A goods carrier, lowered on a line, lands on four feet. Along each of its two long sides a member has to hold two feet and tie the end panels together at the bottom. Heights are from the ground, other sizes from the carrier's middle.

- The end panels' inner faces are at 189.5 mm. Each has an M3 clearance hole 158 mm out to the side, 15 mm high. Their side flanges have inner faces at 179.5 mm.
- Feet: 12 mm across, M4 thread, tops 26.5 mm high, standing 169.5 mm out and 174 mm along.
- The frame above begins at 29 mm, but up to 45 mm it is open for 8.5 mm round each foot's axis. Arms swing below, up to 6 mm high.
- Landing: up to 60 N a foot.
- The inside is hard to reach, so nothing loose behind the panel screws.
- Outdoors, in view. 40 a year.

Swinging arms below and the frame above leave 6 to 29 mm. The rail fills 7 to 28 mm, with 1 mm free on each side.

It is one piece of 1.5 mm aluminium sheet, laser-cut, bent and powder-coated. An upright web lies against the panels' side flanges. Its top edge is bent inward by 16 mm, which just covers the feet, and M4 screws go down through it into them. Their button heads, 7.6 mm across and 2.2 mm high, reach 30.2 mm, where the frame is open. The ends are bent inward too, as tabs against the end panels. Each has a hole for an M3 clinch nut, so the panel's screw needs no loose nut. Relief at the corners lets the three bends form freely.

A foot pushes 8.5 mm from the web. With about 24 mm of flange helping, 60 N gives 60 x 8.5 / 9 = 57 MPa, well below yield.

The model, in build123d:

```python
"""Foot rail of the +x side. x out to the side and y along the rail, both from the carrier's middle; z up, with the ground at z = -333."""

from build123d import *

SIDES = (-1, 1)
X, Y, Z = Vector(1, 0, 0), Vector(0, 1, 0), Vector(0, 0, 1)
CLEAR = {2: 2.4, 2.5: 2.9, 3: 3.4, 4: 4.5, 5: 5.5, 6: 6.6}  # clearance holes, ISO 273
SHEET, CLINCH = 1.5, 4.2  # the last is the hole for an M3 clinch nut or standoff
SETBACK = 2 * SHEET
BOX_X = 181
BOX_Y = 191
BOX_DEPTH = 326
INNER_X = BOX_X - SHEET
INNER_DEPTH = 304
CORNER_Y = 174
FOOT_SCREW_X, FOOT_SCREW_Z = 158, -318
FOOT_RAIL_TOP = -INNER_DEPTH - 1
FOOT_X = 169.5


def facing(origin, way, across=None):
    """The plane at origin whose z points along way."""
    return Plane(origin=origin, z_dir=way, x_dir=across or (Y if abs(Vector(way).X) > 0.9 else X))


def outline(points, plane=Plane.XY, radius=0):
    """A closed sketch through points; a third number is that corner's radius or, if negative, its chamfer."""
    with BuildSketch(plane) as sketch:
        with BuildLine():
            Polyline(*[p[:2] for p in points], close=True)
        make_face()
        for p in points:
            if r := p[2] if len(p) > 2 else radius:
                (fillet if r > 0 else chamfer)(sketch.vertices().sort_by_distance((*p[:2], 0))[0], abs(r))
    return sketch.sketch


def rods(starts, way, diameter, length, mode=Mode.ADD):
    with Locations([facing(p, way).location for p in starts]):
        Cylinder(diameter / 2, length, align=(Align.CENTER, Align.CENTER, Align.MIN), mode=mode)


def holes(starts, way, diameter, depth):
    rods(starts, way, diameter, depth, Mode.SUBTRACT)


def fold(a, b, base, way, length=0, thick=SHEET):
    """A right-angle bend, its radius one thickness, along the outside corner a to b, from the flat that lies toward base, with a flange of that length along way."""
    a, b, setback = Vector(a), Vector(b), 2 * thick
    plane = Plane(origin=a, x_dir=base, z_dir=base.cross(way))
    with BuildSketch(plane) as section:
        with Locations((setback, setback)):
            Circle(setback)
            Circle(thick, mode=Mode.SUBTRACT)
        Rectangle(setback, setback, align=Align.MIN, mode=Mode.INTERSECT)
        if length:
            with Locations((0, setback)):
                Rectangle(thick, length - setback, align=Align.MIN)
    extrude(section.sketch, amount=(b - a).length, dir=(b - a).normalized())


def symmetric(half):
    """A whole outline from its right half."""
    return [*half, *[(-p[0], *p[1:]) for p in half[::-1]]]


end, top = BOX_Y - SHEET, FOOT_RAIL_TOP
with BuildPart() as rail:
    web = [(end - SETBACK, -BOX_DEPTH), (end - SETBACK, top - 5), (end - 6, top - 5, 1), (end - 6, top - SETBACK)]
    extrude(outline(symmetric(web), Plane.YZ.offset(INNER_X)), amount=SHEET, dir=-X)
    fold((INNER_X, 6 - end, top), (INNER_X, end - 6, top), -Z, -X, 16)
    for side in SIDES:
        fold((INNER_X, side * end, -BOX_DEPTH), (INNER_X, side * end, top - 5), -side * Y, -X, 29)
        holes([(FOOT_SCREW_X, side * end, FOOT_SCREW_Z)], -side * Y, CLINCH, SHEET)
        holes([(FOOT_X, side * CORNER_Y, top)], -Z, CLEAR[4], SHEET)

result = rail.part
```
